At the foot of a vertical slide, tools of up to 5 kg have to be attached and changed. This part joins them to the slide.

Datum: the line through three M4 threads in the slide's foot, at x = 0 and ±21 mm.
- The foot is 66 mm wide and reaches from 4 mm ahead of the line to 23 mm behind it. Two 4 mm dowels stand out 4 mm at x = ±10.5.
- Tools meet a vertical face 20 mm ahead of the line, centred 5 mm below the foot. They use M4 screws at x = ±8, ±16 or ±27.
- Two balance springs hook on to M3 posts at x = ±37, 15 mm behind the line, and pull upwards with up to 15 N each.
- The tool's 49 N acts 90.5 mm ahead of the line.
- Nothing may stand out below.

Yearly need: 500.

The tool hangs well forward and tries to peel the plate off the slide's front. The plate therefore reaches back 23 mm, to the rear edge of the foot, and pivots there. The screws then carry 49 x (90.5 + 23) / 23 = 242 N, or 81 N on each M4.

It is 84 x 43 x 10 mm, milled from 6061-T6 flat bar. The 10 mm thickness leaves 3 mm of metal above and below the six M4 threads in the front edge, and centres them 5 mm below the foot. The width leaves room for the spring posts' threads outside the slide.

Three counterbores, 5 mm deep, hide the screw heads from below. Two slip holes, 4.04 mm and 5 mm deep, take the dowels, so the plate returns to the same place. The corners are cut off by 3 mm. The edge threads are drilled in a jig.

The part in build123d (millimetres):

```python
"""Tool plate. y = 0 is its front edge, z = 0 its top."""

import math
from build123d import *

PITCH = {3: 0.5, 4: 0.7, 5: 0.8, 6: 1.0}
CLEAR = {3: 3.4, 4: 4.5, 5: 5.5, 6: 6.6}
SUNK = {3: 6, 4: 8, 5: 10, 6: 11}
DOWEL_D = 4
DOWEL_SLIP = 4.04
DOWEL_L = 12
DOWEL_IN = 8
BLOCK_TOP = 16
BACK_Y = 429
SCREW_Y = 392
Z_CARRIAGE_D = 2 * (BACK_Y - BLOCK_TOP - SCREW_Y)
SLIDE_WEB = 8
SLIDE_Y = SCREW_Y - Z_CARRIAGE_D / 2 - SLIDE_WEB
FOOT_SCREWS = (-21, 0, 21)
FOOT_DOWELS = (-10.5, 10.5)
TOOL_W, TOOL_D, TOOL_T, TOOL_Y, TOOL_HOLES = 84, 43, 10, 347, (8, 16, 27)
SPRING_X = 37
SPRING_Y = 382
CUT = Mode.SUBTRACT
FLIP = Rot(180, 0, 0)
ACROSS = {"x": Plane.YZ, "y": Plane.XZ, "z": Plane.XY}
WAYS = {"+x": (1, 0, 0), "-x": (-1, 0, 0), "+y": (0, 1, 0), "-y": (0, -1, 0), "+z": (0, 0, 1), "-z": (0, 0, -1)}


def tan(degrees):
    return math.tan(math.radians(degrees))


def outline(points):
    """A face through corners (a, b) or (a, b, radius)."""
    ends = []
    for before, corner, after in zip(points[-1:] + points[:-1], points, points[1:] + points[:1]):
        p = Vector(*corner[:2])
        if len(corner) < 3 or not corner[2]:
            ends.append((p, None, p))
            continue
        a, b = (Vector(*before[:2]) - p).normalized(), (Vector(*after[:2]) - p).normalized()
        half = math.acos(a.dot(b)) / 2
        leg = corner[2] / math.tan(half)
        ends.append((p + a * leg, p + (a + b).normalized() * (corner[2] / math.sin(half) - corner[2]), p + b * leg))
    edges = []
    for (start, middle, end), following in zip(ends, ends[1:] + ends[:1]):
        if middle is not None:
            edges.append(Edge.make_three_point_arc(start, middle, end))
        if (following[0] - end).length > 1e-6:
            edges.append(Edge.make_line(end, following[0]))
    return Face(Wire(edges))


def both(half):
    """The corners of an outline from those of its right half."""
    return half + [(-p[0], *p[1:]) for p in half[::-1]]


def rect(a0, a1, b0, b1, r=0):
    return [(a0, b0, r), (a1, b0, r), (a1, b1, r), (a0, b1, r)]


def prism(points, start, end, axis="z", mode=Mode.ADD, at=Location()):
    """Extrudes an outline along an axis. Its corners are (y, z), (x, z) or (x, y)."""
    way = Vector(WAYS["+" + axis])
    sketch = at * Pos(way * start) * ACROSS[axis].location * outline(points)
    extrude(sketch, end - start, dir=(at * Pos(way)).position - at.position, mode=mode)


def turned(profile, places=(Location(),), mode=Mode.ADD):
    """Revolves corners (radius, z) about the z axis of each place."""
    body = Solid.revolve(Plane.XZ * outline(profile), 360, Axis.Z)
    add([place * body for place in places], mode=mode)


def rod(d, z0, z1, places=(Location(),), mode=Mode.ADD):
    turned(rect(0, d / 2, z0, z1), places, mode)


def facing(way, points):
    """Places whose z axis points out of the face that the points lie on."""
    return [Plane(p, x_dir=(0, 1, 0) if way[1] == "x" else (1, 0, 0), z_dir=WAYS[way]).location for p in points]


def spots(points, z=0, frame=Location(), under=False):
    """Places at height z of a frame, facing up or down."""
    return [frame * Pos(x, y, z) * (FLIP if under else Location()) for x, y in points]


def drilled(places, d, depth):
    rod(d, -depth, 0, places, CUT)


def tapped(places, size, depth):
    """Blind threads, drilled three pitches deeper."""
    r, core, floor = size / 2, (size - PITCH[size]) / 2, -depth - 3 * PITCH[size]
    turned([(0, 0), (r, 0), (r, -depth), (core, -depth), (core, floor), (0, floor - core * tan(20))], places, CUT)


def doweled(places, d=DOWEL_D, depth=DOWEL_IN + 1):
    """Blind reamed holes, a little deeper than the dowel goes."""
    r = d / 2
    turned([(0, 0), (r, 0), (r, -depth), (0, -depth - r * tan(20))], places, CUT)


def counterbored(places, size, sunk, depth):
    turned([(0, 0), (SUNK[size] / 2, 0), (SUNK[size] / 2, -sunk), (CLEAR[size] / 2, -sunk), (CLEAR[size] / 2, -depth), (0, -depth)], places, CUT)


with BuildPart() as part:
    prism(both([(TOOL_W / 2 - 3, 0), (TOOL_W / 2, 3), (TOOL_W / 2, TOOL_D - 3), (TOOL_W / 2 - 3, TOOL_D)]), -TOOL_T, 0)
    tapped(facing("-y", [(s * x, 0, -TOOL_T / 2) for x in TOOL_HOLES for s in (-1, 1)]), 4, 9)
    counterbored(spots([(x, SLIDE_Y + SLIDE_WEB / 2 - TOOL_Y) for x in FOOT_SCREWS], -TOOL_T, under=True), 4, 5, TOOL_T)
    doweled(spots([(x, SLIDE_Y + SLIDE_WEB / 2 - TOOL_Y) for x in FOOT_DOWELS]), DOWEL_SLIP, DOWEL_L - DOWEL_IN + 1)
    drilled(spots([(s * SPRING_X, SPRING_Y - TOOL_Y) for s in (-1, 1)]), 3, TOOL_T)

result = part.part
```
